- Holds a solid-wood table top down on its apron while letting the top swell and shrink.
- Datum: the screw's axis, at the top's underside.
- The apron's face is 23 mm from the axis. It has a groove 44 mm long, 8 mm high and 10 mm deep, with its upper wall 9 mm below the top.
- The top moves up to 3 mm over the year, at 45° to the apron, and takes the button with it.
- A countersunk 4 × 30 mm wood screw must enter the top by 14 mm.
- Load: up to 60 N if the table is lifted by its top.
- Out of sight, in heated rooms.
- 400 a year, four to a table; cheap to make from small stock.

A 30 mm screw with 14 mm in the top leaves 16 mm for the button's thickness.

The body is 40 mm long and stops 3 mm short of the apron. A tongue 10 mm long reaches 7 mm into the groove, with 3 mm left at its tip. So the top can move 3 mm either way square to the apron. At 26 mm wide, the tongue also has 9 mm on each side in the 44 mm groove.

The tongue is 7 mm thick, with its upper face 9 mm down, right against the groove's upper wall. The rest of the upper side is cut back 1 mm except for a 10 mm heel at the far end. Only heel and tongue bear, so tightening the screw pulls the top down.

It is beech, with the grain running out along the tongue so that it can't snap off short. At 60 N the tongue's root sees about 2 MPa. Offcuts do; they are rebated, drilled 4.5 mm, countersunk and oiled.

CAD program (CadQuery, mm):

```python
"""Button, drawn upside down: the table top's underside is at z = 0, and +Z points down from it."""

import cadquery as cq

HEAD = 8
CLEAR = 4.5
BUTTON_SCREW = 30
BITE = 14
BUTTON_L, BUTTON_W, BUTTON_T = 40, 26, BUTTON_SCREW - BITE
TONGUE_L = 10
TONGUE_T = 7
HEEL, PULL = 10, 1  # a button bears on heel and tongue only, so its screw pulls the top down
FROM_X = (False, True, True)
FROM_Z = (True, True, False)

relief = cq.Workplane(origin=(HEEL, 0, 0)).box(BUTTON_L, BUTTON_W, PULL, centered=FROM_Z)
tongue = cq.Workplane(origin=(BUTTON_L / 2, 0, BUTTON_T - TONGUE_T / 2)).box(
    TONGUE_L, BUTTON_W, TONGUE_T, centered=FROM_X
)

button = (
    cq.Workplane()
    .box(BUTTON_L, BUTTON_W, BUTTON_T, centered=FROM_Z)
    .cut(relief)
    .union(tongue)
    .faces(">Z")
    .workplane(origin=(0, 0, BUTTON_T))
    .cskHole(CLEAR, HEAD, 90)
)

result = button
```
